A track sprocket is a cage of ten steel bars between two discs, and only the outer disc is bolted to the wheel hub. Design the inner one, which holds the bars' free ends and one of the two rims that the track runs on. About the common axis, the bars stand evenly on a 380 mm circle and end in spigots 16 mm in diameter and 16 mm long; the rim is a ring of 424 mm bore. A fixed motor housing reaches through the middle, and its 288 mm flange must pass at assembly. In the worst case one bar takes the whole peak load of 38 kN, about four fifths of it at this end. Mud, sand and salt water get in. 24 a year are needed.

Without this disc the bars would be cantilevers from the outer one. It is a flat ring of 20 mm S355, laser-cut and welded to bars and rim. The 320.8 mm bore passes the 288 mm flange with 16 mm to spare all round, and 423.8 mm outside slips into the rim. Ten 16.3 mm holes take the spigots. Since these are 16 mm long, each ends 4 mm below the far face and leaves a pocket for the weld. Four fifths of 38 kN on 16 × 16 mm of spigot is 119 MPa. The ring keeps about 21 mm of metal inside the holes and 14 mm outside. It has no bolt holes, as it passes no torque to the hub.

The part in build123d (millimetres):

```python
"""Sprocket inner web."""

import math
from build123d import *

SPROCKET_R = 222
SPROCKET_PCD = 352
SPROCKET_BORE = 320
SPROCKET_RIM = (85, 10)
SPROCKET_WEB_T = 20
BARS = 10
BAR_R = 190
BAR_SPIGOT = 16


def polar(radius, angle):
    return radius * math.cos(math.radians(angle)), radius * math.sin(math.radians(angle))


def ring_of(diameter, count, start=0):
    return [polar(diameter / 2, start + 360 * k / count) for k in range(count)]


def holes(diameter, points):
    """Round holes in the open sketch."""
    with Locations(*points):
        Circle(diameter / 2, mode=Mode.SUBTRACT)


WEB_D = 2 * (SPROCKET_R - SPROCKET_RIM[1])
bolted = False

with BuildPart() as web:
    with BuildSketch():
        Circle(WEB_D / 2 - 0.1)
        Circle(SPROCKET_BORE / 2 + 0.4, mode=Mode.SUBTRACT)
        holes(BAR_SPIGOT + 0.3, ring_of(2 * BAR_R, BARS))
        if bolted:
            holes(16, ring_of(SPROCKET_PCD, BARS, 180 / BARS))
    extrude(amount=SPROCKET_WEB_T)

result = web.part
```
